- Job: centre a gripper's coupling on a robot arm's face. Arms with another face get another boss, so crews must be able to swap it by hand.
- Datum: the plane where arm and coupling meet.
- Above the datum: the arm's recess, Ø31.5 H7 and 6 mm deep.
- Below the datum: the coupling's bore, Ø20. A spigot fills it from the far end up to 2.7 mm below the datum.
- Four other screws clamp arm and coupling together, so the boss carries no clamping load and must never hold the two faces apart.
- Wet surroundings, washed daily.
- Yearly need: 500.

Two diameters on one axis make this a lathe part, in 6061-T6. The upper disc is Ø31.48, within g6 for the arm's recess, and 5.5 mm high, so it stops 0.5 mm short of the recess floor. The stub below is Ø19.96 in a Ø20 bore: it slips in by hand and still centres to a few hundredths. At 2.5 mm long it clears the spigot by 0.2 mm. Both ends therefore have air, and the arm's face and the coupling can close on each other.

The boss needs no fastener, because the arm's face shuts it in. Lead-ins of 0.5 mm on the disc and 0.3 mm on the stub help it start. A Ø14 bore runs through, leaving about 3 mm of wall in the stub.

The model, in OpenSCAD:

```openscad
// Centring boss.

$fn = 96;

EDGE = 0.3;  // broken edges and small lead-ins
LEAD = 0.5;  // lead-in of spigots and bores

// 31.5 g6, shut in by the flange's recess of 6
BOSS_D = 31.48;
BOSS_H = 5.5;
BOSS_BORE = 14;

// slips into the socket, so the boss is changed by hand
STUB_D = 19.96;
STUB_H = 2.5;

module boss() {
    rotate_extrude()
        polygon([
            [BOSS_BORE / 2, -STUB_H],
            [STUB_D / 2 - EDGE, -STUB_H],
            [STUB_D / 2, -STUB_H + EDGE],
            [STUB_D / 2, 0],
            [BOSS_D / 2, 0],
            [BOSS_D / 2, BOSS_H - LEAD],
            [BOSS_D / 2 - LEAD, BOSS_H],
            [BOSS_BORE / 2, BOSS_H]
        ]);
}

boss();
```
